This is the outer skin of a centrifuge's lid, 3,000 a year, pressed shut by hand with up to 20 N and wiped with 70% ethanol; a metal liner inside it carries hinge, striker and burst loads. In mm from the rotor's axis (y forward) and the liner's lower face (z), the liner is 184 wide from y -106 to 88, takes 3.5 tapping screws from below through seats at (±52,-85), z 12.7 and (±30,76), z 25.7, and has rear air ribs up to z 19.7 and two hinge arms that pass out at the rear, within x ±42.3, to an axis at y -115, z -9.8; a sight glass with a 14 neck and a wider shoulder at z 56.8 stands on the axis, and a 10 × 5 magnet belongs just ahead of the liner at x -13, z 5.7. The housing's rim below starts at y -112, z -10.3, rises forward on a 900 radius, and must let the lid's front go 1 mm past its latched position. Inside the rim the housing's deck lies at z -1.3, and two shoulders, 105 wide over both, carry it to the rear at that height, on either side of a notch 87 wide for the hinge arms.

The liner takes the heavy loads, so the skin can be an injection moulding in PC-ABS V0 with a 2.5 mm wall, domed over the liner.

Its lower edge curves on 870 mm, against 900 mm for the housing's rim. The gap therefore grows from 0.6 mm at the hinge to about 1.7 mm at the front, which leaves the hand the 1 mm of overtravel that the latch needs.

Four bosses reach down to the liner's seats, with bores of 2.9 mm narrowing upward for the tapping screws. A skirt follows the liner's outline with 0.4 mm of play, so the two line up before the screws go in, and its front face holds the magnet.

At the rear an arch of 68 mm radius stands 1 mm above the liner's ribs and leaves the air its way out. A 14.2 mm hole takes the sight glass's neck; the shoulder is too wide to pass, so the glass is held between shell and liner.

The model, in FreeCAD:

```python
"""Lid shell. The origin is on the rotor's axis, 94.3 mm (LINER_Z) below the liner's lower face."""

import FreeCAD as App
import Part
from FreeCAD import Vector
from math import cos, radians, sin, sqrt, tan

WALL, DRAFT = 2.5, 1
ROOT_R = 0.8
RIM_Z = 84
BODY_PLAN = (118.5, -15, 340, 156, -112, 28)
SHOULDER_W = 105
LID_GAP = 0.6
LID_RIM_R = 870
LID_DRAFT = 6
LID_EDGE = 4
LID_PLAN = (108.5, -20, 250, 112.5, -111.3, 13)
LID_TOP, DOME_ALONG, DOME_ACROSS = 150, 206, 168
BAND_H, BAND_TOP, BAND_FOOT, BAND_NOSE = 4, 84, 96, 118.5
ARCH_R, ARCH_TOP = 68, 115
LINER_PLAN, LINER_NOSE, LINER_Z = (92, 0, 140, 91, -106, 3), 88, 94.3
CHANNEL_Z = 103
LID_SCREWS = [(-52, -85, 107), (52, -85, 107), (-30, 76, 120), (30, 76, 120)]
SIGHT_D, SKIRT, SKIRT_DRAFT = 14, 1.7, 0.6


# An outline is held as its right side, from the rear to the nose:
# a list of the points where its lines and arcs meet, each with its outward normal.

def plan(half, waist, side_r, nose, rear, corner):
    """The housing's kind of outline: a flat rear, two side arcs and a round nose, all tangent."""
    centre, length = half - side_r, nose - waist
    nose_r = (side_r**2 - centre**2 - length**2) / (2 * (side_r - length))
    heel = Vector(centre + sqrt((side_r - corner) ** 2 - (rear + corner - waist) ** 2), rear + corner, 0)
    down = Vector(0, -1, 0)
    heel_out = (heel - Vector(centre, waist, 0)).normalize()
    meet_out = Vector(-centre, length - nose_r, 0).normalize()
    return [
        (heel + down * corner, down),
        (heel + heel_out * corner, heel_out),
        (Vector(centre, waist, 0) + meet_out * side_r, meet_out),
    ]


def nose_arc(side):
    """Centre and radius of the nose that follows the last point of a plan."""
    meet, out = side[-1]
    radius = meet.x / out.x
    return meet - out * radius, radius


def grow(side, amount):
    """The outline, offset outwards."""
    return [(point + out * amount, out) for point, out in side]


def blend(centre, radius, point, out, r, way=1):
    """The two ends of a fillet between an arc and the line through a point; r is negative in a hollow corner."""
    depth = (point - centre).dot(out) - r
    along = Vector(-out.y, out.x, 0) * (way * sqrt((radius - r) ** 2 - depth**2))
    middle = centre + out * depth + along
    tip = (middle - centre).normalize()
    return [(centre + tip * radius, tip), (middle + out * r, out)]


def both_sides(side):
    return side + [(Vector(-p.x, p.y, 0), Vector(-n.x, n.y, 0)) for p, n in reversed(side)]


def curve(joints):
    """The lines and arcs through points with their normals."""
    edges = []
    for (start, out), (end, end_out) in zip(joints, joints[1:]):
        turn = end_out - out
        if turn.Length < 1e-6:
            edges.append(Part.LineSegment(start, end).toShape())
            continue
        radius = (end - start).dot(turn) / turn.dot(turn)
        middle = (out + end_out).normalize()
        if radius * out.cross(end_out).z < 0:  # more than half a turn
            middle = middle * -1
        edges.append(Part.Arc(start, start + (middle - out) * radius, end).toShape())
    return edges


def prism(side, z, height, taper=DRAFT):
    """An outline drawn up from z, narrowing by the taper."""
    wires = []
    for rise in (0, height):
        joints = both_sides(grow(side, -rise * tan(radians(taper))))
        wire = Part.Wire(curve(joints + joints[:1]))
        wire.translate(Vector(0, 0, z + rise))
        wires.append(wire)
    return Part.makeLoft(wires, True, True)


def above_rim(lift, radius):
    """All that lies above the seam between housing and lid."""
    return Part.makeCylinder(radius - lift, 340, Vector(-170, BODY_PLAN[4], RIM_Z + radius), Vector(1, 0, 0))


def dome(inset=0):
    r, axis = DOME_ACROSS - inset, Vector(0, 0, LID_TOP - DOME_ALONG)
    centre = Vector(0, LID_TOP - DOME_ACROSS, 0)
    top, foot, end = [
        centre + Vector(x, sqrt(radius**2 - x**2), 0)
        for x, radius in (((BAND_TOP - inset) / 2, r + BAND_H), ((BAND_FOOT - inset) / 2, r), (120, r))
    ]
    out = Vector(top.y - foot.y, foot.x - top.x, 0).normalize()
    side = [(end, (end - centre).normalize())]
    side += blend(centre, r, foot, out, -7)
    side += blend(centre, r + BAND_H, foot, out, 7)[::-1]
    base = Part.makePolygon([Vector(-end.x, end.y, 0), Vector(-end.x, 0, 0), Vector(end.x, 0, 0), end])
    section = Part.Face(Part.Wire(curve(both_sides(side)) + base.Edges))
    section.rotate(Vector(0, 0, 0), Vector(1, 0, 0), 90)
    section.rotate(axis, Vector(1, 0, 0), -50)
    return section.revolve(axis, Vector(1, 0, 0), 100)


def lid_form(inset=0):
    """The lid as a solid, before it is cut at the seam; with an inset, what lies that far inside its skin."""
    side = grow(plan(*LID_PLAN), -inset)
    nose, nose_r = nose_arc(side)
    foot = Vector((BAND_FOOT + 22 - 2.5 * inset) / 2, 90, 0)
    out = Vector(sin(radians(55)), cos(radians(55)), 0)
    side += blend(nose, nose_r, foot, out, -12)
    side += blend(Vector(0, BAND_NOSE - 130, 0), 130 - inset, foot, out, 12)[::-1]
    side = grow(side, 20 * tan(radians(LID_DRAFT)))
    form = prism(side, RIM_Z - 20, 100, LID_DRAFT).common(dome(inset))
    # the edge round the roof, without the lines that run along it from rear to nose
    roof = [e for e in form.Edges if e.BoundBox.ZMin > RIM_Z and e.BoundBox.YLength < 180]
    return form.makeFillet(LID_EDGE - inset, roof)


def arch():
    foot, foot_z = SHOULDER_W / 2 + 2, RIM_Z - 5
    shoulder = foot - (LINER_Z - foot_z) / tan(radians(87))
    spring = sqrt(ARCH_R**2 - (LINER_Z - ARCH_TOP + ARCH_R) ** 2)
    points = [
        Vector(x, -95, z)
        for x, z in (
            (-spring, LINER_Z), (-shoulder, LINER_Z), (-foot, foot_z),
            (foot, foot_z), (shoulder, LINER_Z), (spring, LINER_Z),
        )
    ]
    crown = Part.Arc(points[-1], Vector(0, -95, ARCH_TOP), points[0]).toShape()
    opening = Part.Face(Part.Wire(Part.makePolygon(points).Edges + [crown]))
    return opening.extrude(Vector(0, -18, 0))


def lid_skirt(lining):
    """The rib round the liner, with the radius at its outer root."""
    foot = LINER_Z + 0.3
    side = grow(plan(*LINER_PLAN), SKIRT)
    nose, nose_r = nose_arc(side)
    side += blend(nose, nose_r, Vector(0, LINER_NOSE + SKIRT, 0), Vector(0, 1, 0), 12, -1)

    room = dome(WALL).cut(prism(side, foot, 60, -SKIRT_DRAFT))
    room = room.makeFillet(ROOT_R, [e for e in room.Edges if e.BoundBox.ZMin > foot + 1])

    # the liner's own room, with its nose cut flat
    liner = prism(grow(plan(*LINER_PLAN), 0.4), foot, 60, SKIRT_DRAFT)
    flat = Part.makeBox(200, 20, 80, Vector(-100, LINER_NOSE + 0.4, foot - 10))
    flat.rotate(Vector(0, LINER_NOSE + 0.4, foot), Vector(1, 0, 0), SKIRT_DRAFT)
    liner = liner.cut(flat)

    return prism(grow(side, 3), foot, 60).cut(room).cut(liner).common(lining)


lining = lid_form(WALL / 2)
bosses = []
for x, y, z in LID_SCREWS:
    boss = Part.makeCone(3.3, 3.6, 22, Vector(x, y, z))
    boss = boss.cut(Part.makeCone(1.45, 1.3, 22, Vector(x, y, z)))
    bosses.append(boss.common(lining))

shell = lid_form().cut(lid_form(WALL))
shell = shell.common(above_rim(LID_GAP, LID_RIM_R))
shell = shell.multiFuse(bosses).removeSplitter()
roots = [
    e
    for e in shell.Edges
    for x, y, z in LID_SCREWS
    if e.Length > 15
    and e.BoundBox.ZMin > z + 1
    and abs(e.CenterOfMass.x - x) < 2
    and abs(e.CenterOfMass.y - y) < 2
]
shell = shell.makeFillet(ROOT_R, roots)
shell = shell.fuse(lid_skirt(lining)).removeSplitter()
shell = shell.cut(arch())

inner = []
for x, y in ((-LINER_PLAN[0], 5), (0, LINER_NOSE), (LINER_PLAN[0], 5)):
    spot = Part.Vertex(x, y, CHANNEL_Z)
    inner.append(min(shell.Faces, key=lambda face: face.distToShape(spot)[0]))
shell = shell.makeFillet(ROOT_R, [max(face.Edges, key=lambda e: e.CenterOfMass.z) for face in inner])  # the skirt's inner root
shell = shell.cut(Part.makeCylinder(SIGHT_D / 2 + 0.1, 10, Vector(0, 0, LID_TOP - 5)))

result = shell
Part.show(result)
```
